A guitar body needs its bass wall, 12 a year, to join a flat 2.5 mm top to a 2.5 mm back arched across at R 3000 mm; the body is 100 mm deep at the tail, and the back rises 2.5° toward the neck. Starting on the centre line at the tail, the wall's outer face turns 12° at R 320, 76° at R 106, 41° at R 170, goes straight for 21 mm, turns back 67° at R 58, then 22° at R 180 and 96° at R 80, and runs straight into a slot in the neck's heel, ending 8 mm from the centre line. Binding strips 1.5 mm thick lie flush round both edges, reaching 6 mm from the outer faces of top and back, and the wall helps to hold the neck against 715 N of string pull.

The wall must follow a waist of 58 mm radius without cracking. I use rosewood 2.5 mm thick, bent hot: the radius is 23 thicknesses, and the surface strain 2.5 / (2 x 58) = 2.2%. The outline has only tangent arcs and straights, so the bending form has no kinks.

The strip stands on the underside of the top and ends at the inner face of the back. That makes it 95 mm high at the tail and about 75 mm at the neck, with a wavy rear edge where the arch falls away at the bouts. I bend it first and trim that edge on the router afterwards, since the wave depends on the bent shape. The router also cuts the two rebates, 1.5 mm deep, which leave 1 mm of wall behind each binding. The neck end stays straight to slide into its slot.

CAD program (FreeCAD, mm):

```python
"""Bass side. It stands between soundboard and back, and both edges are rebated for the bindings."""

from math import copysign, cos, radians, sin, sqrt

import FreeCAD as App
import Part
from FreeCAD import Vector

RIM = [(320, 12), (106, 76), (170, 41), (21, 0), (58, -67), (180, 22), (80, 96)]
BODY_L, DEPTH, TAPER = 454, 100, 2.5  # deepest at the tail: the back rises toward the neck by this angle
ARCH_R = 3000  # across the back, which is sprung over curved bars
WALL = 2.5  # soundboard, back and sides
BINDING_T, BINDING_H = 1.5, 6
WEB_X = 8


def heading(angle):
    return Vector(cos(radians(angle)), sin(radians(angle)), 0)


def rim(inset):
    """The treble half of the body's outline, so far inside the edge, edge by edge from the tail."""
    edges = []
    at, way = Vector(0, inset, 0), 0
    for size, turn in RIM:
        if turn:
            radius = size - copysign(1, turn) * inset
            mid = at + heading(way + turn / 4) * (2 * radius * sin(radians(abs(turn) / 4)))
            end = at + heading(way + turn / 2) * (2 * radius * sin(radians(abs(turn) / 2)))
            edges.append(Part.Arc(at, mid, end).toShape())
        else:
            end = at + heading(way) * size
            edges.append(Part.makeLine(at, end))
        at, way = end, way + turn
    edges.append(Part.makeLine(at, Vector(WEB_X, at.y, 0)))
    return edges


def band(inset, width):
    outer, inner = rim(inset), rim(inset + width)
    neck = Part.makeLine(outer[-1].Vertexes[-1].Point, inner[-1].Vertexes[-1].Point)
    tail = Part.makeLine(inner[0].Vertexes[0].Point, outer[0].Vertexes[0].Point)
    return Part.Face(Part.Wire([*outer, neck, *inner[::-1], tail]))


def behind(inset):
    """All that lies behind the arch so far inside the back's outer face."""
    x = BODY_L / 2
    y = -2 * BODY_L
    rise = ARCH_R - sqrt((ARCH_R - inset) ** 2 - x * x)
    left, right = Vector(-x, y, rise), Vector(x, y, rise)
    arch = Part.Arc(left, Vector(0, y, inset), right).toShape()
    sides = Part.makePolygon([right, Vector(x, y, -DEPTH), Vector(-x, y, -DEPTH), left])
    solid = Part.Face(Part.Wire([arch, *sides.Edges])).extrude(Vector(0, 4 * BODY_L, 0))
    solid.rotate(Vector(0, 0, 0), Vector(1, 0, 0), TAPER)
    solid.translate(Vector(0, 0, -DEPTH))
    return solid


rebate = (
    band(-1, BINDING_T + 1)
    .extrude(Vector(0, 0, -DEPTH))
    .common(behind(BINDING_H))
    .fuse(band(-1, BINDING_T + 1).extrude(Vector(0, 0, -BINDING_H)))
)
rib = (
    band(0, WALL)
    .extrude(Vector(0, 0, -DEPTH))
    .translated(Vector(0, 0, -WALL))
    .cut(behind(WALL))
    .cut(rebate)
)

result = rib.mirror(Vector(0, 0, 0), Vector(1, 0, 0))
Part.show(result)
```
